A lifting carriage has two side plates, and a fork is cantilevered from its front. This part ties the plates together below the path of the totes.

- The plates' inner faces are 580 mm apart.
- On its front face it meets two 10 mm plates that take the fork's bolts, on average 244 mm from the middle on each side. They are up to 114 mm high.
- Fixed shelves pass behind it, their nearest edges just under 66 mm from that front face. At least 25 mm must stay free for fingers (ISO 13854).
- Fork and load weigh at most 1,830 N, acting 430 mm ahead of the part's middle.
- It is welded into a mild-steel carriage and painted.
- 200 a year.

The load mainly twists this part. If it takes the whole moment, that is 1,830 N x 0.43 m = 787 N m, or 394 N m at each end between bolts and side plate. That calls for a closed section. In a 40 x 60 mm tube with 3 mm walls the shear is 394,000 / (2 x 37 x 57 x 3) = 31 MPa. An open channel of the same size and wall would see over 900 MPa and fail.

The shelves limit the depth to just under 41 mm. With 40 mm, just over 25 mm stay free for fingers. The height of 60 mm fits within the bolt plates and gives their welds a flat face.

Standard S235 tube is sawn square to 580 mm. The side plates close both ends when welded, so a 6 mm hole in the middle of the underside lets hot air out; without it the last weld would blow through.

CAD program (build123d, mm):

```python
"""Cross tube."""

from math import acos, sin, tan
from build123d import *

SIDE_X = 290
CROSS_TUBE = (40, 60)
CROSS_TUBE_WALL = 3


def outline(corners, plane=Plane.XY):
    """A face through corners (u, v) or (u, v, radius)."""
    if sum(a[0] * b[1] - a[1] * b[0] for a, b in zip(corners, corners[1:] + corners[:1])) < 0:
        corners = corners[::-1]
    points, runs = [Vector(c[0], c[1]) for c in corners], []
    for k, (corner, p) in enumerate(zip(corners, points)):
        radius = corner[2] if len(corner) > 2 else 0
        a, b = (points[k - 1] - p).normalized(), (points[(k + 1) % len(points)] - p).normalized()
        half = acos(max(-1, a.dot(b))) / 2
        runs.append([p + a * (radius / tan(half)), p + (a + b).normalized() * (radius / sin(half) - radius), p + b * (radius / tan(half))] if radius else [p])
    edges = []
    for run, following in zip(runs, runs[1:] + runs[:1]):
        if len(run) == 3:
            edges.append(Edge.make_three_point_arc(*run))
        if (run[-1] - following[0]).length > 1e-6:
            edges.append(Edge.make_line(run[-1], following[0]))
    return plane * Face(Wire(edges))


def rect(u0, u1, v0, v1, radius=0, plane=Plane.XY):
    return outline([(u0, v0, radius), (u1, v0, radius), (u1, v1, radius), (u0, v1, radius)], plane)


def cut(face, depth=None):
    """Cuts a face through the piece, or so deep behind itself."""
    extrude(face, -depth if depth else 3000, both=not depth, mode=Mode.SUBTRACT)


def holes(plane, points, d, depth=None):
    with Locations(*[plane.location * Pos(*p) for p in points]):
        Cylinder(d / 2, depth or 6000, align=(Align.CENTER, Align.CENTER, Align.MAX if depth else Align.CENTER), mode=Mode.SUBTRACT)


def below(z):
    """The plane at height z seen from below, for features that go up; its v is -y."""
    return Plane((0, 0, z), x_dir=(1, 0, 0), z_dir=(0, 0, -1))


with BuildPart() as tube:
    y, z, wall = CROSS_TUBE[0] / 2, CROSS_TUBE[1] / 2, CROSS_TUBE_WALL
    extrude(rect(-y, y, -z, z, wall + 1, Plane.YZ), SIDE_X, both=True)
    cut(rect(wall - y, y - wall, wall - z, z - wall, 1, Plane.YZ))
    holes(below(-z), [(0, 0)], 6, 4)  # vent

result = tube.part
```
